- Yearly need: 3,000.
- Purpose: set the tightness of a laboratory valve by hand, by squeezing an O-ring that pulls the valve's plug into its seat.
- Threaded tail: 1/4-20 (6.35 mm, pitch 1.27 mm), with a flat along one side. It reaches 12 mm past the O-ring's outer face.
- O-ring: 6.3 mm bore, 2.4 mm cord, about 11.1 mm outside. Squeezed by 0.4 mm in use and 0.6 mm at most; it pushes back with about 40 N.
- Finger moment: up to 70 N mm, with wet gloves, no tools.
- It comes off at every cleaning and should go back on either way round.
- Outside the sample's path, but splashed with solvents and acids; 0 to 110 °C, autoclaved loose at 121 °C.
- The moulding shop gets sinks in plastic thicker than 4.5 mm.

Splashes, autoclaving and a light load suit polypropylene. Moulding forms grip and thread in one shot, where a turned nut would still need its grip milled. An unscrewing core makes the thread.

The nut is 14.5 mm across, so its wall behind the thread is at most (14.5 − 6.35) / 2 = 4.1 mm, under the 4.5 mm limit. Six flutes, 0.8 mm deep with rounded edges, give wet gloves a hold; 70 N mm takes about 5 N at each side.

At 6.5 mm long it has about 4.6 turns of thread between its lead-ins, and it fits on the tail with 5.5 mm to spare. The 0.4 mm squeeze takes about 113° of turning, easy to set by feel.

The mould parts at mid-height, with 1° of draft towards both ends. Both ends are alike, each with a 0.3 mm lead-in and a chamfered rim, so the nut goes on either way. The flat end face is 12.1 mm across and covers the whole O-ring.

CAD program (CadQuery, mm):

```python
"""Nut."""

import cadquery as cq

THREAD_D = 6.35
NUT_D = 14.5
NUT_LENGTH = 6.5
NUT_CHAMFER = 1.2
NUT_LEAD_IN = 0.3
FLUTES = 6
FLUTE_R = 2
FLUTE_DEPTH = 0.8
FLUTE_EDGE = 0.8
DRAFT = 1

r, bore, half = NUT_D / 2, THREAD_D / 2, NUT_LENGTH / 2

grip = (
    cq.Sketch()
    .circle(r)
    .parray(r + FLUTE_R - FLUTE_DEPTH, 0, 360, FLUTES)
    .circle(FLUTE_R, mode="s")
    .reset()
    .vertices()
    .fillet(FLUTE_EDGE)
    .reset()
)

# Threaded bore, its lead-in, and the chamfer of the rim
section = (
    cq.Workplane("XZ")
    .polyline(
        [
            (bore, 0),
            (bore, half - NUT_LEAD_IN),
            (bore + NUT_LEAD_IN, half),
            (r - NUT_CHAMFER, half),
            (r - NUT_CHAMFER + half, 0),
        ]
    )
    .close()
    .revolve(360, (0, 0, 0), (0, 1, 0))
)

nut = (
    cq.Workplane("XY")
    .placeSketch(grip)
    .extrude(half, taper=DRAFT)
    .intersect(section)
    .mirror("XY", union=True)
)

result = nut
```
